A small loudspeaker lies face down in a ring seat in the back of a toy's head. It needs something to keep it there, so that it neither shifts nor buzzes.

Datum: centre of the magnet's rear face.
- Speaker: 27 mm across, 6 g. Its magnet is 12 mm across and stands 1.8 mm above the frame.
- Two bosses, 4 mm across with 1.65 mm holes, stand 19 mm to either side. Their ends are level with the magnet's rear face.
- The speaker's terminals and leads, beside the magnet, stay free.
- Load: the speaker's weight and its own vibration; dry indoor use.
- 100,000 a year, fitted by hand from the open side.

Bosses and magnet end at one level, so a flat bar reaches across all three. It is moulded in ABS, 1.6 mm thick, 6.4 mm wide and 44.4 mm long. The load is small, and the narrow bar leaves room for the terminals and leads.

Two 2.2 mm holes, 38 mm apart, pass 2 mm tapping screws into the bosses. The bar is wider than their 3.8 mm heads.

At the middle it widens to a 14.8 mm disc with a ring on its underside. The ring is 12.3 mm inside, so it slips over the magnet with 0.15 mm all round and holds the bar in place for its screws. It is 1.2 mm high against the magnet's 1.8 mm, so it stays 0.6 mm off the frame. The bar is the same end for end, so either end can go to either boss.

A bar that is flat inside the ring doesn't surely press on the magnet. With a speaker 0.2 mm low and bosses 0.1 mm high, a usual scatter, it misses the magnet by 0.3 mm, and the speaker can buzz. So the bar has a recess inside the ring, 12.3 mm across and 0.5 mm deep, with a disc of soft open-cell foam stuck in it, 12 mm across and 1 mm thick. The foam's room is 0.2 to 0.8 mm, so it is always squeezed. Behind the recess the bar is still 1.1 mm thick.

CAD program (FreeCAD, mm):

```python
"""Speaker clamp, drawn upside down: the magnet's rear face is at z = 0, and the ring points up."""

import FreeCAD as App
import Part
from FreeCAD import Vector

SMALL_CLEAR = 2.2
MAGNET_D = 12
CLAMP_X = 19
CLAMP_THICK = 1.6
FOAM_ROOM = 0.5  # depth of the recess for a foam disc, 12 mm across and 1 mm thick
RING_H = 1.2
SLOT_R = 6.4 / 2


def both(*spot):
    return [(s * spot[0], *spot[1:]) for s in (1, -1)]


# the plate, with round ends
z = -CLAMP_THICK
outline = Part.Wire([
    Part.LineSegment(Vector(-CLAMP_X, -SLOT_R, z), Vector(CLAMP_X, -SLOT_R, z)).toShape(),
    Part.Arc(Vector(CLAMP_X, -SLOT_R, z), Vector(CLAMP_X + SLOT_R, 0, z),
             Vector(CLAMP_X, SLOT_R, z)).toShape(),
    Part.LineSegment(Vector(CLAMP_X, SLOT_R, z), Vector(-CLAMP_X, SLOT_R, z)).toShape(),
    Part.Arc(Vector(-CLAMP_X, SLOT_R, z), Vector(-CLAMP_X - SLOT_R, 0, z),
             Vector(-CLAMP_X, -SLOT_R, z)).toShape(),
])
plate = Part.Face(outline).extrude(Vector(0, 0, CLAMP_THICK))

# the round middle, up to the top of the ring
middle = Part.makeCylinder(MAGNET_D / 2 + 1.4, CLAMP_THICK + RING_H, Vector(0, 0, -CLAMP_THICK))
clamp = middle.fuse(plate).removeSplitter()

for spot in both(CLAMP_X, 0, -CLAMP_THICK):
    clamp = clamp.cut(Part.makeCylinder(SMALL_CLEAR / 2, CLAMP_THICK, Vector(*spot)))

# the room for the magnet and the foam's recess, inside the ring
clamp = clamp.cut(Part.makeCylinder(MAGNET_D / 2 + 0.15, FOAM_ROOM + RING_H, Vector(0, 0, -FOAM_ROOM)))

result = clamp
Part.show(result)
```
